Each day the operator empties the electrolyte that our pouch cell sealer's vacuum line has carried along. It collects in this cup, which screws up into a fixed head behind the machine. Datum: the head's flat underside, 47 mm above the bench.

- **Head:** internal thread M36 x 1.5 in a recess 10 mm deep. A flat rubber gasket, 35 x 28 x 2, lies against the recess's ceiling and should be squeezed by about 15%.
- **Dip tube:** 9 mm across, 6.5 mm off the thread's axis, ending 3.5 mm below datum. At least 15 ml must fit below it.
- **Wall:** upright, 40 mm from the thread's axis. Gloved fingers need about 20 mm there.
- **Removal:** the cup must come down and out sideways without lifting the machine.

Inside there is -95 kPa and aggressive solvent. The cup is turned by hand only. We need 200 a year.

Height decides this cup. Its neck rises 8.3 mm into the head and the dip tube hangs 3.5 mm below it, so the cup must drop 11.8 mm before it can move sideways. A body 34 mm high leaves 13 mm to the bench.

It is turned from stainless 304, which needs no coating against the electrolyte. Rim, thread and bore are cut in one chucking, so the rim runs true to the thread.

- **Bore:** 30 mm, with a 3 mm floor. Below the tube there is 707 mm² x 27.5 mm = 19 ml.
- **Seal:** neck and gasket together are 10.3 mm in a 10 mm recess. The shoulder stops the cup with the gasket squeezed by 0.3 mm, or 15%, however hard it is turned.
- **Outside:** 40 mm, which leaves 20 mm to the wall.
- **Grip:** eight flutes, 2 mm deep and 24 mm long, for wet gloves. The wall under them is still 3 mm.

The part in CadQuery (millimetres):

```python
"""Trap cup."""

import cadquery as cq

RELIEF, LEAD_IN = 2.65, 1  # behind and before a turned thread of 1.5 pitch
TRAP_THREAD = 36
CUP_D, CUP_BORE, CUP_H, CUP_NECK, CUP_FLOOR = 40, 30, 34, 8.3, 3
FLUTES, FLUTE_D, FLUTE_DEPTH, FLUTE_L = 8, 12.7, 2, 24

cup = (
    cq.Workplane("XY", origin=(0, 0, -CUP_H))
    .circle(CUP_D / 2)
    .extrude(CUP_H)
    .faces(">Z")
    .workplane()
    .circle(TRAP_THREAD / 2 - LEAD_IN)
    .extrude(RELIEF)
    .faces(">Z")
    .workplane()
    .circle(TRAP_THREAD / 2)
    .extrude(CUP_NECK - RELIEF)
    .faces("<Z or >Z")
    .edges()
    .chamfer(LEAD_IN)
    .faces(">Z")
    .workplane()
    .hole(CUP_BORE, CUP_NECK + CUP_H - CUP_FLOOR)
)

grip = (
    cq.Workplane("XY", origin=(0, 0, -CUP_H))
    .polarArray((CUP_D + FLUTE_D) / 2 - FLUTE_DEPTH, 0, 360, FLUTES)
    .circle(FLUTE_D / 2)
    .extrude(FLUTE_L)
)

result = cup.cut(grip)
```
